- Links a motor's crank to the lever that swings a ball launcher's head from side to side, up to 25 times a minute.
- Datum: the crank pin's centre, at the lower face of the rod's eye.
- Crank pin 6 mm, throw 5.8 mm. Lever pin 5 mm, on a lever of 22 mm. The pins stand 42 mm apart.
- At the crank the rod runs between a washer 0.2 mm below the datum and the crank's face 3.4 mm above it.
- At the lever it rests on a shoulder 0.05 mm below the datum and is free above. The lever's pin enters from below during assembly.
- Force along the rod: 60 N in use, 138 N if the motor stalls at mid-stroke.
- Runs dry, indoors. 3,000 a year.

A nylon link runs dry on its pins without bushes, and comes from a simple two-plate mould. Its eyes are 3 mm thick, which leaves 0.6 mm of play between washer and crank.

The eyes are 11 mm across, joined by a bar 9 mm wide and 5 mm thick. The holes are 6.3 and 5.3 mm, each 0.3 mm over its pin, so small errors in height or angle don't bind the linkage. The smallest section, beside the crank pin, is (11 - 6.3) x 3 = 14 mm², and a stall at mid-stroke puts 10 MPa on it.

Buckling is closer. With both eyes free to tip and moist nylon at 1,000 N/mm², a bar as thin as the eyes would carry only about 113 N. The washer and crank don't hold their eye flat: with 0.6 mm of play across a 9 mm washer, it tips almost 4° first. So such a bar would be 25 N short of a stall at mid-stroke, and shorter still nearer the ends: with the crank 30° from the rod's line, a stall pushes with 138 / sin 30° = 276 N.

That is why the bar is 5 mm thick. The extra 2 mm lie underneath, where 4 mm are free, and stop 7 mm from each pin's centre, clear of the washer and the lever's shoulder. Centred on the eyes it would carry about 420 N, but its middle lies 1 mm below theirs, so it bends from the start. At 276 N the bending is 276 x 1 / (1 - 276 / 420) = 800 N·mm, which with the push itself makes about 28 MPa; moist nylon yields at about 40 MPa. The eyes, at 3 mm, see 20 MPa at 276 N.

The thicker bar gives way at about 300 N, and a stall with the crank within 27° of the rod's line still pushes harder than that. I still want it tried at stall, there as well as at mid-stroke.

The lever's eye is chamfered underneath, where the pin comes in.

The part in OpenSCAD (millimetres):

```openscad
// Sweep rod.

$fn = 96;

ROD = 42;
YOKE_PIN = 5;
LINK_PIN = 6;
PIN_PLAY = 0.3;
ROD_THICK = 3;
// the bar is thicker than the eyes, up to this distance from each pin's centre
BAR_THICK = 5;
BAR_STOP = 7;
eps = 0.01;

// Chamfers the mouth of a bore of diameter d, upward from z = 0, by 0.5.
module lead_in(d) {
    length = 1.3;
    r = (d + 1) / 2;
    translate([0, 0, -eps])
        cylinder(r1 = r + eps, r2 = r - length, h = length + eps);
}

module rod_profile() {
    difference() {
        union() {
            for (x = [0, ROD])
                translate([x, 0]) circle(5.5);
            translate([0, -9 / 2]) square([ROD, 9]);
        }
        circle(d = LINK_PIN + PIN_PLAY);
        translate([ROD, 0]) circle(d = YOKE_PIN + PIN_PLAY);
    }
}

difference() {
    union() {
        linear_extrude(ROD_THICK) rod_profile();
        // thickens the bar downward, against buckling
        translate([BAR_STOP, -9 / 2, ROD_THICK - BAR_THICK])
            cube([ROD - 2 * BAR_STOP, 9, BAR_THICK]);
    }
    translate([ROD, 0, 0]) lead_in(YOKE_PIN + PIN_PLAY);
}
```
